A soft gripper finger curls when air at 20 kPa, at most 25 kPa, lengthens its outer side. This part forms that side and encloses the air from above and at both ends. It closes onto a stiff strip 16.5 mm wide, 1.5 mm thick and 100 mm long, whose gripping face is the datum, and leaves 1.5 mm of the strip free at the root. Flat walls will close both edges. An air tube of 6.5 mm outside diameter enters the root end 7.2 mm above the datum, and a solid block is fused to that end from 1.5 to 14.2 mm. The finger must turn about 120 degrees in all, and a cut must heal by warming. Vented, it hangs along an arc of about 250 mm radius, centred on the gripping side. Twenty a year are needed.

One folded sheet gives every chamber its top and ends with no seam across the finger. I use soft self-healing rubber, 0.72 MPa and 0.75 mm thick, which stretches at low pressure and fuses to its neighbours when warm. It is cut flat, folded over a straight comb and heat-set, so no mould is needed.

Nine chambers, 9 mm long at 11 mm pitch, leave eight folds. The turn of 120 degrees then asks only 15 degrees of each. The chambers stand 15.3 mm above the gripping face, which puts the air's push well away from the stiff strip. Slots reach down to 4.8 mm, so the section is weakest at the folds, yet 2.5 mm stays open beneath them for air.

Crowns are rounded to 3 mm outside. The root wall has a 6.5 mm hole for the tube. The part is drawn along its hanging arc but set straight.

The model, in CadQuery:

```python
"""Chamber strip."""

import math
import cadquery as cq

STRIP_W = 16.5
STRIP_T = 1.5
WALL = 0.75
CHAMBERS, PITCH, CHAMBER_L = 9, 11, 9
DEPTH, CROWN_R = 15.3, 3
FOLD_Y = 5.9  # centre of the fold at the bottom of each slot; the air passes under it
REST_R = 250  # the finger is fused straight; vented, it hangs curved under its own weight, drawn as this even arc
INLET_D = 6.5
INLET_Y = 7.2
STEP = PITCH / REST_R  # radians
FOLD_R = (REST_R + FOLD_Y) * math.sin(STEP / 2) - CHAMBER_L / 2
WALL_FOOT = (REST_R + FOLD_Y) * math.cos(STEP / 2) - REST_R  # where a chamber's wall runs into the fold


def on_finger(chamber, x, y):
    """A point in the axes of a chamber, counted from 0 at the root; a half number is the fold between two."""
    a = chamber * STEP
    return (
        x * math.cos(a) + (REST_R + y) * math.sin(a),
        (REST_R + y) * math.cos(a) - x * math.sin(a) - REST_R,
    )


def chamber_row(inset, foot):
    """The side of the nine chambers, inset from their outside, standing at the height foot."""
    half, top = CHAMBER_L / 2 - inset, DEPTH - inset
    r = CROWN_R - inset
    b = r * (1 - math.sqrt(0.5))  # from the sharp corner to the middle of the crown's arc, along x and y
    end = math.sqrt((REST_R + foot) ** 2 - half**2) - REST_R  # where the end walls meet the curved foot

    row = cq.Workplane("XY").moveTo(*on_finger(0, -half, end))
    for k in range(CHAMBERS):
        row = (
            row.lineTo(*on_finger(k, -half, top - r))
            .threePointArc(on_finger(k, -half + b, top - b), on_finger(k, -half + r, top))
            .lineTo(*on_finger(k, half - r, top))
            .threePointArc(on_finger(k, half - b, top - b), on_finger(k, half, top - r))
        )
        if k < CHAMBERS - 1:
            row = row.lineTo(*on_finger(k, half, WALL_FOOT)).threePointArc(
                on_finger(k + 0.5, 0, FOLD_Y - FOLD_R - inset), on_finger(k + 1, -half, WALL_FOOT)
            )
    return (
        row.lineTo(*on_finger(CHAMBERS - 1, half, end))
        .threePointArc(on_finger((CHAMBERS - 1) / 2, 0, foot), on_finger(0, -half, end))
        .close()
    )


strip = chamber_row(0, STRIP_T).extrude(STRIP_W / 2, both=True)
strip = strip.cut(chamber_row(WALL, STRIP_T - WALL).extrude(STRIP_W, both=True))

inlet = cq.Workplane("YZ").center(INLET_Y, 0).circle(INLET_D / 2).extrude(-CHAMBER_L)

result = strip.cut(inlet)
```
